Gas has to cross a 25 mm gap inside an instrument's handle, from a valve block to a hollow bolt on the same axis. The part that carries it is needed 150 times a year.

Take the bolt's end face as x = 0; the block's face is at x = 25. Each has a smooth socket, 4.0 mm in diameter and 4.5 mm deep, with a 30 degree lead-in. The gas is nitrogen or air at up to 0.85 MPa, and it flows both ways, to free a brake and to vent it.

The block is fitted first, with this part already in it. The bolt is then screwed in from the far side and turns as it comes over the free end. Block and bolt are located by different faces, so expect small errors in length and alignment. Two soft tubes run close by.

The bolt turns as it arrives, so the joint can't be threaded or soldered. A plain pipe with an O-ring at each end lets the bolt rotate over it and floats in both sockets.

The pipe is 33.6 mm long, which leaves 0.2 mm at each end for errors of length. Its diameter is 3.96 mm, 0.04 mm under the sockets. Each O-ring, of 1 mm cord, sits 1.6 mm from its end, in a groove 1.3 mm wide and 0.78 mm deep, which leaves the cord 0.8 mm up to the socket's wall.

The grooves leave a core of 2.4 mm. A 1.4 mm bore then keeps 0.5 mm of wall there, ample at 0.85 MPa; a larger bore would thin it further.

I turn it from 303 stainless bar, which cuts cleanly at this size and doesn't rust in moist air. The ends are chamfered 0.3 mm.

CAD program (build123d, mm):

```python
"""Transfer pipe. z runs from the bolt toward the block; the bolt's end face, the brief's x = 0, is at z = 70."""

from build123d import *

RUN = 0.04  # running clearance, off the shaft's diameter
EDGE = 0.3  # small chamfer
GLAND = {1: (0.8, 1.3), 1.5: (1.25, 2)}  # O-ring cord: room from its groove's floor to the bore's wall, and width of the groove
BOLT_TIP = 70
VALVE_REAR = 95
PIPE_D, PIPE_BORE, PIPE_SOCKET, PIPE_SEAL_AT = 4, 1.4, 4.5, 1.6  # a pipe plugs into the valve and into the hollow bolt
CUT = Mode.SUBTRACT


def turned(*corners, mode=Mode.ADD):
    """Revolves a sketch about z. A corner is (diameter, z), or (diameter, z, chamfer)."""
    points, outline = [Vector(c[0] / 2, c[1]) for c in corners], []
    for k, (corner, point) in enumerate(zip(corners, points)):
        beside = (points[k - 1], points[(k + 1) % len(points)])
        outline += [point + (p - point).normalized() * corner[2] for p in beside] if corner[2:] and corner[2] else [point]
    with BuildPart(mode=Mode.PRIVATE) as feature:
        with BuildSketch(Plane.XZ):
            Polygon(*outline, align=None)
        revolve(axis=Axis.Z)
    add(feature.part, mode=mode)


def ring(inner, outer, z0, z1, edge=0, mode=Mode.ADD):
    turned((inner, z0, edge), (outer, z0, edge), (outer, z1, edge), (inner, z1, edge), mode=mode)


def seal_groove(bore, z, cord):
    """Groove in a shaft for an O-ring that seals in `bore`."""
    depth, width = GLAND[cord]
    ring(bore - 2 * depth, bore + 1, z - width / 2, z + width / 2, mode=CUT)


PIPE_ENDS = (BOLT_TIP - PIPE_SOCKET + 0.2, VALVE_REAR + PIPE_SOCKET - 0.2)
PIPE_SEALS = (PIPE_ENDS[0] + PIPE_SEAL_AT, PIPE_ENDS[1] - PIPE_SEAL_AT)

(start, end), d = PIPE_ENDS, PIPE_D - RUN
with BuildPart() as pipe:
    turned((PIPE_BORE, start), (d, start, EDGE), (d, end, EDGE), (PIPE_BORE, end))
    for z in PIPE_SEALS:
        seal_groove(PIPE_D, z, 1)

result = pipe.part
```
